A robot's right arm is a bent steel tube that carries the trays; a two-part shell makes it look like an arm. Design the outer half, from shoulder cover to fingertips.

The halves part in the upright plane through the tube. In that plane, measured forward from the shoulder point and up from the floor, the 25 mm tube runs from 14 and 1,259 mm to the elbow at 78 and 1,005 mm, then level to 358 mm forward. Two 15 mm rubber buffers rise from the hand in the parting plane, 272 and 385 mm forward, and must move freely.

The shoulder cover's edge climbs from 1,271 mm at the parting plane to 1,286 mm on the outside; its lip reaches 8 mm into your part. The inner half and backing strips are bonded to yours. So are two saddles that hold the shell on the tube, one 55 mm forward and 1,099 mm up, the other 153 mm forward on the level run. Guests brush against it, but it carries no tray load. 200 a year.

Since the tube takes the trays, this half only needs to keep its shape when touched. It is vacuum formed from ABS with a 2.5 mm wall, then painted; at 200 a year a forming tool is the cheap way to a long, curved shell.

The arm is widest on the parting plane all the way from shoulder to fingertips, through the bend of the elbow as well. So the half has no undercut and lifts straight off its tool. Its edge stands 0.08 mm back from the plane, which leaves a 0.16 mm joint to the inner half.

Along the tube the wrist is slimmest, about 26 mm from parting plane to outside, which still leaves 11 mm between tube and wall at the side. Below the tube the gap is smaller: 3.5 mm at the wrist and about 2.5 mm at the tube's end. The hand widens to 41 mm.

The top is cut along the shoulder cover's curved edge. Two half-round notches of 18 mm diameter leave 1.5 mm round each buffer, so the trays can move on the rubber without rubbing the shell.

The model, in CadQuery:

```python
"""Arm outer right. It is drawn as the left one and mirrored at the end.
The origin lies on the floor under the shoulder point; forward is -y, and the parting plane is x = 0.
SHOULDER_X, SHOULDER_Y and BUFFER_Y count from the robot's middle instead; the arm turns in from straight ahead by ARM_TURN degrees."""

import math
import cadquery as cq

SHOULDER_X, SHOULDER_Y, ARM_TURN, ARM_WALL, ARM_SEAM = 196, 90, 6, 2.5, 0.16
SHOULDER_ROWS = [(-76, 1219, -76, 1301, -8, 36), (-58, 1218, -58, 1303, -7, 37), (-45, 1217, -26, 1305, -5, 38), (-39, 1214, 3, 1302, -4, 40), (-36, 1209, 24, 1288, -4, 41.5),
                 (-35, 1201, 35, 1263, -6, 42), (-35, 1188, 35, 1225, -13, 41), (-34, 1165, 34, 1177, -26, 38)]
ARM_ROWS = [(-43, 1120, 14, 33, 35, 2), (-59, 1068, 24, 32, 33, 2), (-73, 1030, 42, 31, 34, 2), (-97, 1011, 64, 30, 31, 2), (-133, 1008, 84, 29, 28, 2), (-191, 1008, 90, 27, 24, 2),
            (-256, 1009, 90, 26, 22, 2.2), (-307, 1009, 90, 37, 23, 2.4), (-352, 1010, 90, 41, 22.5, 2.5), (-388, 1013, 90, 37, 20, 2.4), (-408, 1016, 90, 29, 15, 2.2),
            (-417, 1018, 90, 19, 10, 2.1), (-420, 1019, 90, 10, 5, 2)]
CUFF = [(-40, 1206), (-15, 1257), (38, 1290)]  # the seam between shoulder cover and arm, x and z
CORE_D = 25
CORE_Z = 1005.5
BUFFER_Y = (-180, -293)


def blend(rows, marks, s):
    """The row at s, on curves that pass through the given rows at their marks and never overshoot them."""
    steps = [b - a for a, b in zip(marks, marks[1:])]
    rates = [[(v - u) / h for u, v in zip(a, b)] for a, b, h in zip(rows, rows[1:], steps)]
    slopes = [rates[0], *([2 * p * q / (p + q) if p * q > 0 else 0 for p, q in zip(a, b)] for a, b in zip(rates, rates[1:])), rates[-1]]
    k = min(max(sum(mark <= s for mark in marks) - 1, 0), len(steps) - 1)
    t, h = (s - marks[k]) / steps[k], steps[k]
    return [(1 + 2 * t) * (1 - t) ** 2 * a + t * (1 - t) ** 2 * h * p + t * t * (3 - 2 * t) * b + t * t * (t - 1) * h * q
            for a, b, p, q in zip(rows[k], rows[k + 1], slopes[k], slopes[k + 1])]


def oval(turn, full):
    """A point of the unit oval of that fullness."""
    c, s = math.cos(turn), math.sin(turn)
    r = (abs(c) ** full + abs(s) ** full) ** (-1 / full)
    return r * c, r * s


def free_ring(centre, across, deep, full=2, count=16):
    """A section in any plane, from its two half axes."""
    return [centre + across * c + deep * s for c, s in (oval(math.pi / 8 + 2 * math.pi * k / count, full) for k in range(count))]


def middle(ring):
    return sum(ring, cq.Vector()) * (1 / len(ring))


def sunk(rings, depth):
    """The rings moved in by depth, square to their surface; the first and the last stay flat."""
    count, last = len(rings[0]), len(rings) - 1

    def normal(i, k):
        a, b = (k - 1) % count, (k + 1) % count
        return (rings[i][b] - rings[i][a]).cross(rings[min(i + 1, last)][k] - rings[max(i - 1, 0)][k]).normalized()

    way = depth * math.copysign(1, normal(last // 2, count // 2).dot(middle(rings[last // 2]) - rings[last // 2][count // 2]))
    out = [[p + normal(i, k) * way for k, p in enumerate(ring)] for i, ring in enumerate(rings)]
    for i in (0, last):
        centre, level = middle(rings[i]), middle(out[i])
        flat = (rings[i][0] - centre).cross(rings[i][count // 4] - centre).normalized()
        out[i] = [p - flat * (p - level).dot(flat) for p in out[i]]
    return out


def hull(rings, depth, span):
    """A smooth solid through the rings, or the one that lies depth inside it.
    It is lofted in lengths of span rings, as the body has sharp bends."""
    wires = []
    for ring in sunk(rings, depth) if depth else rings:
        step, twice = len(ring) // 4, ring * 2
        way = [(twice[k + 1] - twice[k - 1]) * (2 / 3) - (twice[k + 2] - twice[k - 2]) * (1 / 12) for k in range(0, len(ring) + 1, step)]
        wires.append(cq.Wire.assembleEdges([
            cq.Edge.makeSpline(twice[q * step:(q + 1) * step + 1], tangents=way[q:q + 2], parameters=list(range(step + 1)), scale=False)
            for q in range(4)]))
    sides = [face for k in range(0, len(wires) - 1, span)
             for face in cq.Solid.makeLoft(wires[k:k + span + 1]).Faces() if face.geomType() != "PLANE"]
    ends = [cq.Face.makeFromWires(wires[0]), cq.Face.makeFromWires(wires[-1])]
    return cq.Solid.makeSolid(cq.Shell.makeShell([ends[0], *sides, ends[1]]))


def arm_ring(row, fan):
    """A section of the arm. Where the sections fan out, y and depth go by a point's height, so that the arm is widest on its parting plane."""
    ring = free_ring(cq.Vector(*row[:3]), cq.Vector(*row[3:6]), cq.Vector(*row[6:9]), row[9], 24)
    if row[2] <= fan[1][2]:
        return ring
    centre, *level = (blend(fan, [r[2] for r in fan], min(z, fan[-1][2])) for z in (row[2], *(p.z for p in ring)))
    return [cq.Vector(p.x, row[1] + here[1] - centre[1] + (p.y - row[1]) * here[7] / centre[7], p.z) for p, here in zip(ring, level)]


def arm_body(depth=0):
    """The left arm, from the torso to the fingertips."""
    rows = [((xi + xo) / 2, y, (zi + zo) / 2, (xo - xi) / 2, 0, (zo - zi) / 2, 0, deep, 0, 2) for xi, zi, xo, zo, y, deep in SHOULDER_ROWS]
    rows += [(0, y, z, half, 0, 0, 0, deep * math.cos(math.radians(lean)), -deep * math.sin(math.radians(lean)), full) for y, z, lean, half, deep, full in ARM_ROWS]
    fan = rows[len(SHOULDER_ROWS) + 1:4:-1]
    return cq.Workplane(obj=hull([arm_ring(blend(rows, range(len(rows)), k / 3), fan) for k in range(3 * len(rows) - 2)], depth, span=3))


def block(x0, x1, y0, y1, z0, z1):
    return cq.Workplane("XY", origin=(x0, y0, z0)).box(x1 - x0, y1 - y0, z1 - z0, centered=False)


ARM_FRAME = cq.Plane(origin=(SHOULDER_X, SHOULDER_Y, 0),
                     xDir=(math.cos(math.radians(ARM_TURN)), -math.sin(math.radians(ARM_TURN)), 0), normal=(0, 0, 1))


def arm_x(y):
    """Where the left arm's plane lies at y."""
    return SHOULDER_X + (y - SHOULDER_Y) * math.tan(math.radians(ARM_TURN))


BUFFERS = [(arm_x(y), y) for y in BUFFER_Y]
PALM_Z = CORE_Z + CORE_D / 2


def cuff_prism():
    """All that lies on the shoulder cover's side of the seam."""
    return (
        cq.Workplane("XZ")
        .moveTo(*CUFF[0])
        .threePointArc(CUFF[1], CUFF[2])
        .lineTo(CUFF[2][0], 1330)
        .lineTo(-90, 1330)
        .lineTo(-90, CUFF[0][1])
        .close()
        .extrude(70, both=True)
    )


BUFFER_HOLES = [ARM_FRAME.toLocalCoords(cq.Vector(x, y, PALM_Z)) for x, y in BUFFERS]


def make_arm_outer_left():
    holes = cq.Workplane("XY", origin=(0, 0, PALM_Z)).pushPoints([(p.x, p.y) for p in BUFFER_HOLES]).circle(18 / 2).extrude(30)
    return (
        arm_body()
        .intersect(block(ARM_SEAM / 2, 60, -450, 60, 950, 1330))
        .cut(arm_body(ARM_WALL))
        .cut(cuff_prism())
        .cut(holes)
    )


result = make_arm_outer_left().mirror("YZ")
```
